Design the plate that closes the rear of a servo motor against dust and splashed water. It lies on a flat face, 115.3 mm square with corners cut by 9, which has M4 threads on a 100.5 square. A foam ring, 101 to 107.5 across and 2 thick, lies in a recess of 1.35 and has to be squeezed flush. On the axis a rotating screw head ends 1 mm below the face, so nothing may reach inward. The plate comes off for service, and must be earthed through its screws. Behind that face the robot leaves 30 mm for plate and screw heads. 3,000 are needed a year.

The face is flat and the rotating head needs its 1 mm, so the cover is a flat plate without a rim. I cut it by laser from DC01 sheet, which needs no tool at 3,000 a year.

Its thickness follows from the foam. At an assumed 0.1 MPa the ring pushes with about 100 N, or 25 N on each side between two screws. A strip 15 wide and 2.5 thick bows 0.13 mm under that, small against the 0.65 of squeeze. At 1 mm thick it would give way until the foam had lost most of its squeeze.

The outline follows the face, with its corners rounded by 2. Four 4.5 mm holes clear the M4 screws. They lie outside the foam ring, so they need no seals. The plate is painted, and ribbed washers under the heads bite through to bare steel and earth it.

The model, in CadQuery:

```python
"""Cover."""

from math import radians, tan
import cadquery as cq

BODY, BODY_CORNER = 116, 9
REAR_L = 33
CLEAR = {3: 3.4, 4: 4.5, 5: 5.5}
REAR_DRAFT = 0.6  # degrees, on the outside of the casting that the plate closes: over REAR_L it narrows from BODY to REAR_END
COVER_T = 2.5
COVER_SQUARE = 100.5
REAR_END = BODY - 2 * REAR_L * tan(radians(REAR_DRAFT))

across = round(REAR_END, 1)

cover = (
    cq.Workplane("XY")
    .box(across, across, COVER_T, centered=(True, True, False))
    .edges("|Z")
    .chamfer(BODY_CORNER)
    .edges("|Z")
    .fillet(2)
    .faces(">Z")
    .workplane(origin=(0, 0, COVER_T))
    .rarray(COVER_SQUARE, COVER_SQUARE, 2, 2)
    .hole(CLEAR[4])
)

result = cover
```
